- Inductive switches must sense moving aluminium pieces at three places, but aluminium shortens their range. This part gives them something better to see.
- All three places should take the same part.
- Fixing: two M4 threads, 16 mm apart, in a flat face. Datum: the line through them.
- Two places: a flat switch, 18 mm high, centred 21 from the line, its face 5 mm above the seat, range 6.
- Third place: a round 12 mm switch, centred 18 from the line, its face 3 mm above the seat, range 2. A collar stands 15 mm behind the line.
- No load but its own weight; dusty air.
- 180 a year.

The switches want steel, so this is a small plate of laser-cut S235, zinc-plated against rust.

Its thickness comes from the tightest gap. The round switch sits 3 mm above the seat and sees only 2 mm, so 2 mm of steel leaves a 1 mm air gap. At the flat switches the same plate leaves 3 mm of their 6.

Seen from the screws, the flat switch covers 12 to 30 mm and the round one 12 to 24. The plate reaches 31 and so covers both, which lets one part serve all places. Behind the screws it ends at 7 mm, well clear of the collar. It is 38 x 30 overall, with corners rounded to 3 mm. The two holes are 4.5 mm.

CAD program (build123d, mm):

```python
"""Switch flag."""

from build123d import *

UP = (0, 0, 1)
STAND = (Align.CENTER, Align.CENTER, Align.MIN)
CUT = Mode.SUBTRACT
CLEAR = {3: 3.4, 4: 4.5, 5: 5.5, 6: 6.6, 8: 9, 10: 11, 12: 13.5, 16: 17.5}  # clearance holes
FLAG, FLAG_HOLES, FLAG_EDGE = (38, 30, 2), 16, 7  # steel, for the switches that look at aluminium pieces


def facing(point, way, x=None):
    """The place at a point whose z runs along way."""
    return Plane(point, x_dir=x, z_dir=way).location


def about(width, middle=0):
    return middle - width / 2, middle + width / 2


def bosses(points, way, d, length, mode=Mode.ADD):
    with Locations(*[facing(point, way) for point in points]):
        Cylinder(d / 2, length, align=STAND, mode=mode)


def holes(points, way, d, depth):
    bosses(points, way, d, depth, CUT)


with BuildPart() as flag:
    with BuildSketch():
        with Locations((FLAG[0] / 2 - FLAG_EDGE, 0)):
            RectangleRounded(*FLAG[:2], 3)
    extrude(amount=FLAG[2])
    holes([(0, y, 0) for y in about(FLAG_HOLES)], UP, CLEAR[4], FLAG[2])

result = flag.part
```
